These sheets stack to the 104 mm core of a servo motor's rotor, which carries sixteen magnets in two rows of eight; each magnet is 22 mm wide and 52 mm long, with a back curved to 31 mm radius. The core sits on a shaft of 33.06 mm diameter with one groove 6 mm wide and 2 mm deep, passes on up to 45 N m and turns at up to 1500 rpm. The stator around it has twelve teeth, so cogging repeats every 15° and should be kept low, and 4.16 million sheets are needed a year, preferably all of one kind.

The core is stamped from the same sort of strip as a stator would be, coated M400-50A of 0.5 mm, in a progressive die.

The bore is 33 mm, a 0.06 mm press fit on the shaft. A tab 5.9 mm wide and 1.5 mm high enters the groove and fixes the angle.

To cut cogging, the two rows of magnets should sit half a period apart, 7.5°. The tab is therefore placed 3.75° beside the middle of a pole. Half the sheets go on turned over, which moves their poles 3.75° to the other side, so one die serves both rows.

The outside is 62 mm, to fit the magnets' backs. Between neighbouring magnets 1.9 mm is free, and a rib 1.7 mm wide and 0.8 mm high stands there. The ribs place the magnets for bonding and back up the glue: at peak torque each magnet pushes with 45/0.031/16 = 91 N. Eight 6 mm holes on a 47.5 mm circle leave 4.2 mm of steel inside and outside them.

The model, in CadQuery:

```python
"""Rotor lamination."""

import cadquery as cq

CORE_BORE = 33
CORE_KEY_W = 6
CORE_KEY_H = 1.5
CORE_KEY_PLAY = 0.1
SHEET_T = 0.5
POLES = 8
STAGGER = 7.5
ROTOR_D, ROTOR_HOLE, ROTOR_HOLE_CIRCLE = 62, 6, 47.5
POLE_RIB_W, POLE_RIB_H = 1.7, 0.8  # a rib between each two magnets
POLE_ANGLE = 90 + STAGGER / 2  # the poles lie beside the key tab, so that laminations turned over stagger the second row

ribs = (
    cq.Workplane("XY")
    .polarArray(ROTOR_D / 2, POLE_ANGLE + 180 / POLES, 360, POLES)
    .rect(2 * POLE_RIB_H, POLE_RIB_W)
    .extrude(SHEET_T)
    .edges("|Z")
    .fillet(0.3)
)

key = (
    cq.Workplane("XY")
    .center(0, CORE_BORE / 2)
    .rect(CORE_KEY_W - CORE_KEY_PLAY, 2 * CORE_KEY_H)
    .extrude(SHEET_T)
    .edges("|Z")
    .fillet(0.5)
)

holes = (
    cq.Workplane("XY")
    .polarArray(ROTOR_HOLE_CIRCLE / 2, 0, 360, POLES)
    .circle(ROTOR_HOLE / 2)
    .extrude(SHEET_T)
)

sheet = (
    cq.Workplane("XY")
    .circle(ROTOR_D / 2)
    .circle(CORE_BORE / 2)
    .extrude(SHEET_T)
    .union(ribs)
    .union(key)
    .cut(holes)
)

result = sheet
```
